Under the ridge of a hoop greenhouse a line of members keeps the arches at their pitch. This part continues that line by three arches.

- Take the last arch already joined as zero. The next three stand at 1,219, 2,438 and 3,657 mm. A 5/16 in bolt comes down through each peak and must go through this part.
- The member before it ends at 19 mm. From there a 26.9 mm tube projects 125 mm to enter this part, and is held by a No. 12 self-drilling screw from below.
- At the far end, the third bolt also pins the next such tube, which enters by 75 mm.
- The bolts' pitch must hold within 2 mm.
- Damp air; nothing over 4.2 m fits the truck.
- 900 are needed a year.

The part has to start where the last one stops, at 19 mm, and repeat every three bays. That makes it 3,657 mm long, within the truck's limit, and puts its far end 19 mm past the third bolt. The joint is therefore always beside an arch, and the last hole's centre lies two hole diameters from the end.

A 33.7 x 2 mm stock pipe has a 29.7 mm bore, so the 26.9 mm joining tube slides in with 2.8 mm to spare. A 2 mm wall is also easy for the self-drilling screw.

Three upright 9.5 mm holes take the 7.94 mm bolts. Their play lets a bolt shift by about 0.8 mm either way, so two bolts keep their pitch within 1.6 mm, inside the 2 mm asked. The pipe is S355, sawn to length, drilled and galvanised, and its open ends let it drain.

The part in OpenSCAD (millimetres):

```openscad
// Purlin.

$fn = 96;

PITCH = 1219;
BOW_D = 33.7;
TUBE_WALL = 2;
PURLIN_END = 19;
LENGTH_BAYS = 3;  // purlins, rails and boards come in 12 ft lengths
LENGTH = LENGTH_BAYS * PITCH;
BOLT_HOLE = 9.5;

// A tube along y with upright bolt holes.
module drilled_tube(d, start, end, holes, wall = TUBE_WALL) {
    difference() {
        translate([0, start, 0])
            rotate([-90, 0, 0])
                linear_extrude(height = end - start)
                    difference() {
                        circle(d = d);
                        circle(d = d - 2 * wall);
                    }
        for (y = holes)
            translate([0, y, 0])
                cylinder(d = BOLT_HOLE, h = 2 * d, center = true);
    }
}

drilled_tube(BOW_D, PURLIN_END, LENGTH + PURLIN_END, [PITCH : PITCH : LENGTH]);
```
